- Holds a small gauge that finds the zero of a robot's last axis.
- Datums: that axis, and the front face of the aluminium hand block behind it.
- The gauge screws in with an M8 thread, 7 mm long. Its feeler reaches 15 mm beyond its seat.
- The feeler points straight at the axis, at a notch in the rim of a turning flange, 66 mm across and 35 mm in front of the block. At rest it must stop 2 mm short of the rim.
- A gear unit 76 mm across fills the first 27 mm in front of the block.
- The block is solid out to 57 mm from the axis on that side. Its outer part lies 1 mm behind the front face.
- Light finger loads, the odd knock, bare hands.
- 20 a year.

The rim is 33 mm from the axis; adding 15 and 2 puts the gauge's seat at 50 mm. I use a round post parallel to the axis, 14 mm in diameter and 46 mm out. That clears the gear unit by 1 mm and leaves 4 mm of block outside it.

The seat is a flat milled 4 mm above the post's centre, tapped M8 right through, so that the feeler passes out below. There are 11 mm of metal for a 7 mm thread.

The post is 54 mm long and starts 10 mm behind the block's front face, so 9 mm are gripped. It is 0.04 mm over 14 mm and presses in, which saves a screw and keeps the zero from shifting. The flat must face away from the axis as it goes in.

303 stainless turns easily and won't rust under fingers.

CAD program (CadQuery, mm):

```python
"""Gauge post.

z runs forward along the post's own centre line, and the hand block's front face is at z = 100.
The robot's last axis lies parallel to it at x = -46, so the flat faces +x.
"""

import cadquery as cq

HAND = 153
LEAD_IN = 0.5
BLOCK_FRONT = 100
FLANGE_T = 22
GAUGE_THREAD = 8
POST_D = 14
POST_X = (BLOCK_FRONT - 10, 144)
POST_SEAT = (4, 0, HAND - FLANGE_T + 4)

post = (
    cq.Workplane("XY", origin=(0, 0, POST_X[0]))
    .circle((POST_D + 0.04) / 2)
    .extrude(POST_X[1] - POST_X[0])
    .faces("|Z")
    .edges()
    .chamfer(LEAD_IN)
)

flat = cq.Workplane("XY", origin=POST_SEAT).box(POST_D, 20, 20, centered=(False, True, True))
thread = cq.Workplane("YZ", origin=POST_SEAT).circle(GAUGE_THREAD / 2).extrude(-12)

result = post.cut(flat).cut(thread)
```
